A small range sensor warns a delivery robot of descending stairs. This part holds it under a horizontal 3 mm plate.

Datum: midpoint between two 4.5 mm holes in the plate, 22 mm apart across the line of sight; y along that line, heights from the plate's underside.

- Sensor: 35 × 21 × 13 mm, 8 g, M3 threads in its back 28 mm apart. The middle of its back belongs at y = 24, 83 mm down, looking forward and 45 degrees downward.
- It then sits about 450 mm above the floor; the spot that it watches may wander by 50 mm.
- Screws can be driven only from above the plate, and nothing can be held beneath it.
- 2,000 a year, in dry indoor air.

What counts here is the angle. At 450 mm height and 45 degrees, one degree of error moves the spot by 450 × 2 × 0.0175 = 16 mm. The 50 mm allowance is therefore worth about three degrees, which ordinary press-brake bends can keep, so no adjuster is needed.

The bracket is a strip of 2 mm aluminium, 40 mm wide, with two bends. A short foot lies under the plate, an upright leg drops 71 mm, and the last 29 mm turn back at 45 degrees to form the sensor's seat.

The foot has two 5.4 mm holes for pressed-in M4 nuts, so the screws come from above and nothing has to be held below. The seat has two 3.4 mm holes, 28 mm apart, for the sensor's own threads. Its free corners are rounded to 4 mm. With an 8 g sensor, strength is no concern.

The model, in CadQuery:

```python
"""Stair bracket. x and y count from the middle of its two plate screws, z from the ground; the plate's underside is at FLOOR_Z."""

import math
import cadquery as cq

FLOOR_Z = 541
PANEL_T = 2
CLEAR = {3: 3.4, 4: 4.5, 5: 5.5, 6: 6.6}
CLINCH_D = {3: 4.2, 4: 5.4}
STAIR_TILT = 45
STAIR_HOLE_X = 14
STAIR_KNEE = (36, 470)
STAIR_DROP = 17
STAIR_BRACKET_W = 40
STAIR_SCREW_X = 11


def tan(angle):
    return math.tan(math.radians(angle))


STAIR_LEG = cq.Plane(origin=(0, *STAIR_KNEE), xDir=(-1, 0, 0), normal=(0, 1, -tan(STAIR_TILT)))

toe = STAIR_LEG.toWorldCoords((0, -STAIR_DROP - 12, 0))
toe_back = STAIR_LEG.toWorldCoords((0, -STAIR_DROP - 12, -PANEL_T))
knee_back = (STAIR_KNEE[0] - PANEL_T, STAIR_KNEE[1] + PANEL_T * tan(STAIR_TILT / 2))
top = (STAIR_KNEE[0], FLOOR_Z)
top_back = (STAIR_KNEE[0] - PANEL_T, FLOOR_Z - PANEL_T)

bracket = (
    cq.Workplane("YZ")
    .polyline([
        (toe.y, toe.z), STAIR_KNEE, top, (-9, FLOOR_Z),
        (-9, FLOOR_Z - PANEL_T), top_back, knee_back, (toe_back.y, toe_back.z),
    ])
    .close()
    .extrude(STAIR_BRACKET_W / 2, both=True)
)

# the bends have a radius of PANEL_T inside
for corner, radius in [
    (knee_back, PANEL_T),
    (STAIR_KNEE, 2 * PANEL_T),
    (top_back, PANEL_T),
    (top, 2 * PANEL_T),
]:
    bracket = bracket.edges(cq.selectors.NearestToPointSelector((0, *corner))).fillet(radius)

# round ends
bracket = bracket.faces("<Y or <Z").edges("not |X").fillet(4)

bracket = (
    bracket
    .copyWorkplane(cq.Workplane("XY", origin=(0, 0, FLOOR_Z)))
    .pushPoints([(-STAIR_SCREW_X, 0), (STAIR_SCREW_X, 0)])
    .hole(CLINCH_D[4], PANEL_T)
    .copyWorkplane(cq.Workplane(STAIR_LEG))
    .pushPoints([(-STAIR_HOLE_X, -STAIR_DROP), (STAIR_HOLE_X, -STAIR_DROP)])
    .hole(CLEAR[3], PANEL_T)
)

result = bracket
```
